This plate closes the front of a concert ukulele's body and radiates its sound; 20,000 are needed a year, for use indoors at 40 to 60% humidity. From the tail's centre (y = 0, neck at y = 275.9) the rim runs flat for 15 mm each side, then in tangent arcs of R160 through 18°, R57 through 66° and R105 through 42°, a 15 mm straight, a reverse R50 through 54°, a 26 mm straight, R49 through 85° and R65 through 23°. A ring inlay of 71 to 77 mm diameter, 0.5 thick, surrounds a soundhole at y = 187 between 5 mm wide braces at y = 145 and 229; the box holds 2.5 litres and its air should sound near the lowest string, 262 Hz; strings pull 150 N at 9.6 mm above the plate at y = 103.7, and their four pins pass at x = ±21, y = 95.7 and x = ±7, y = 91.2, in 3° tapered holes, 4.8 mm wide at 6.5 above the plate.

The plate has to be thin enough to move and must not split as humidity changes. I use 2 mm acacia-faced plywood: the crossed plies keep it flat, and the braces below help it to resist the strings' tipping pull.

The soundhole sets the air's note. With 2.5 litres behind it, a 59 mm hole gives about 250 Hz by the usual resonator formula, just under the lowest string. It also leaves 10 mm of plate before each brace.

The ring's groove is 0.5 mm deep and 3.2 wide, which gives the inlay 0.1 mm for glue on each side. Nearly 6 mm of plate remains between groove and hole.

The blank is routed 3 mm oversize and trimmed flush once it is glued to the rim, so its edge needs no exact placing. Its hole and ring do: the braces, glued on first, set the plate in the notches of the rim's linings, with 0.6 mm of play on each side. The outer edge is then rounded to 1 mm, half the thickness. The pin holes are cut last, in one pass with the bridge and the plate below, so that the taper runs through without a step.

The part in CadQuery (millimetres):

```python
"""Top."""

import math
import cadquery as cq

RIM = [(160, 18, 0), (57, 66, 0), (105, 42, 15), (50, -54, 26), (49, 85, 0), (65, 23, 0)]  # tail to neck: radius, turn, straight after it
TAIL_FLAT = 15  # half the flat at the tail
PLY = 2  # sides, top and a flat back
EDGE_R = 1
HOLE_Y, HOLE_D = 187, 59
ROSETTE_D, ROSETTE_W, INLAY_T = 74, 3, 0.5  # middle diameter and width; the inlays' thickness
GLUE = 0.1
PLATE_T = 2
SCALE = 381
SETBACK = 2.5
JOINT_FRET = 14
BRIDGE_H = 6.5
PINS = [(-21, -8), (-7, -12.5), (7, -12.5), (21, -8)]
PIN_D = 4.8
PIN_TAPER = 3
PIN_DEPTH = BRIDGE_H + PLY + PLATE_T  # one taper, cut through the glued bridge, top and plate


def fret_y(n):
    """Fret n, from the nut."""
    return -SCALE * (1 - 2 ** (-n / 12))


def polar(distance, angle):
    a = math.radians(angle)
    return cq.Vector(distance * math.cos(a), distance * math.sin(a))


def chord(radius, turn, way):
    """From an arc's start, heading along way, to where it has made the turn."""
    return polar(2 * radius * math.sin(math.radians(abs(turn) / 2)), way + turn / 2)


def rim_line():
    """The right half of the body's outline between its two flats, and its end at the neck."""
    at, way = cq.Vector(TAIL_FLAT, 0), 0
    rim = cq.Workplane("XY").moveTo(at.x, at.y)
    for radius, turn, straight in RIM:
        middle = at + chord(radius, turn / 2, way)
        at = at + chord(radius, turn, way)
        way += turn
        rim = rim.threePointArc((middle.x, middle.y), (at.x, at.y))
        if straight:
            at = at + polar(straight, way)
            rim = rim.lineTo(at.x, at.y)
    return rim, at


RIM_LINE, RIM_END = rim_line()
BODY_L = RIM_END.y
NECK_L = -fret_y(JOINT_FRET)
NUT_Y = BODY_L + NECK_L
SADDLE_Y = NUT_Y - SCALE - SETBACK


def pin_radius(depth):
    """Of a pin's hole, at that depth under the bridge's face."""
    return PIN_D / 2 - depth * math.tan(math.radians(PIN_TAPER / 2))


def pin_holes():
    """From the bridge's face, under the middle of the saddle."""
    hole = cq.Solid.makeCone(
        pin_radius(0), pin_radius(PIN_DEPTH), PIN_DEPTH, cq.Vector(0, 0, 0), cq.Vector(0, 0, -1)
    )
    return (
        cq.Workplane("XY", origin=(0, SADDLE_Y, BRIDGE_H))
        .pushPoints(PINS)
        .eachpoint(lambda loc: hole.moved(loc), useLocalCoordinates=True)
    )


def make_back():
    """Flat, with its outer face on z = 0."""
    return (
        RIM_LINE.lineTo(0, BODY_L)
        .lineTo(0, 0)
        .close()
        .extrude(-PLY)
        .mirror("YZ", union=True)
        .faces(">Z")
        .edges()
        .fillet(EDGE_R)
    )


rosette = (
    cq.Workplane("XY", origin=(0, HOLE_Y, 0))
    .circle((ROSETTE_D + ROSETTE_W) / 2 + GLUE)
    .circle((ROSETTE_D - ROSETTE_W) / 2 - GLUE)
    .extrude(-INLAY_T)
)
sound_hole = cq.Workplane("XY", origin=(0, HOLE_Y, 0)).circle(HOLE_D / 2).extrude(PLY, both=True)

result = make_back().cut(rosette).cut(sound_hole).cut(pin_holes())
```
